At the tail of a take-up spindle, a belt pulley slips between this hub and a washer keyed to the spindle whenever the tape is taut. Together with the pulley's bore, which drags on the spindle under the belt's pull, they must turn the spindle with 0.05 to 0.15 N m, less than half of it through the hub, which must offer the pulley a smooth friction face. Measured rearward from the rear bearing's outer face, the spindle is 11.99 mm in diameter up to 11.5 mm, where it steps down to 7.9 mm, and the acetal pulley, 25 mm across, runs on that journal from 12 to 18 mm, pressed forward by a spring with 5 to 29 N, with a 3 mm belt round its middle. The hub must also keep the spindle from being drawn out forward, by bearing on the inner ring, 17.1 mm outside, without touching the outer ring or housing flush with it; 120 a year, at 35 rpm, indoors and without lubricant.

The hub fills the 12 mm between bearing and pulley and works on both ends. It is turned from 303 stainless bar, since a smooth steel face wears well against dry acetal.

The friction face is 25 mm across like the pulley, which uses the pulley's face out to its rim. It stands 0.5 mm behind the spindle's step, so the pulley bears on the hub and never on the step. At the other end a boss 16 mm across and 1 mm long touches only the bearing's inner ring and holds the rest clear of the outer ring and housing.

The bore is 12.02 mm, a close sliding fit. Two M4 screws at right angles press the hub against the spindle; even if the hub took the whole 0.15 N m, they would have to hold only 150/6 = 25 N at its surface. They sit 4 mm from the friction face, where their heads still pass the belt by 2 mm.

CAD program (CadQuery, mm):

```python
"""Clutch hub. It also holds the spindle against the rear bearing's inner ring.

z runs forward along the spindle: the bearing's outer face is at z = -144, and the friction face at z = -156.
"""

import cadquery as cq

LEAD_IN = 0.4


def about(middle, size):
    return middle - size / 2, middle + size / 2


SPINDLE_D = 12
TAKEUP_HOUSING_Y = (-144, -79)
BELT_Y = -159
PULLEY_D = 25
PULLEY_W = 6
SCREW_D, SCREW_LENGTH, SCREW_Z = 4, 10, -152
CLUTCH_FACES = about(BELT_Y, PULLEY_W)

y = (CLUTCH_FACES[1], TAKEUP_HOUSING_Y[0])
edge = 0.3
hub_r, collar_r = PULLEY_D / 2, 16 / 2
bore_r = (SPINDLE_D + 0.02) / 2

# A stepped body, chamfered at both ends, with a lead-in at both ends of the bore
body = (
    cq.Workplane("XZ")
    .polyline([
        (bore_r + LEAD_IN, y[0]),
        (hub_r - edge, y[0]),
        (hub_r, y[0] + edge),
        (hub_r, y[1] - 1),
        (collar_r, y[1] - 1),
        (collar_r, y[1] - edge),
        (collar_r - edge, y[1]),
        (bore_r + LEAD_IN, y[1]),
        (bore_r, y[1] - LEAD_IN),
        (bore_r, y[0] + LEAD_IN),
    ])
    .close()
    .revolve(360, (0, 0), (0, 1))
)

# Tapped holes for the screws that point at the z axis, from -x and from -y
seat_r = SPINDLE_D / 2 + SCREW_LENGTH
through = 12
hole_x = cq.Workplane("YZ", origin=(-seat_r, 0, SCREW_Z)).circle(SCREW_D / 2).extrude(through)
hole_y = cq.Workplane("XZ", origin=(0, -seat_r, SCREW_Z)).circle(SCREW_D / 2).extrude(-through)

result = body.cut(hole_x).cut(hole_y)
```
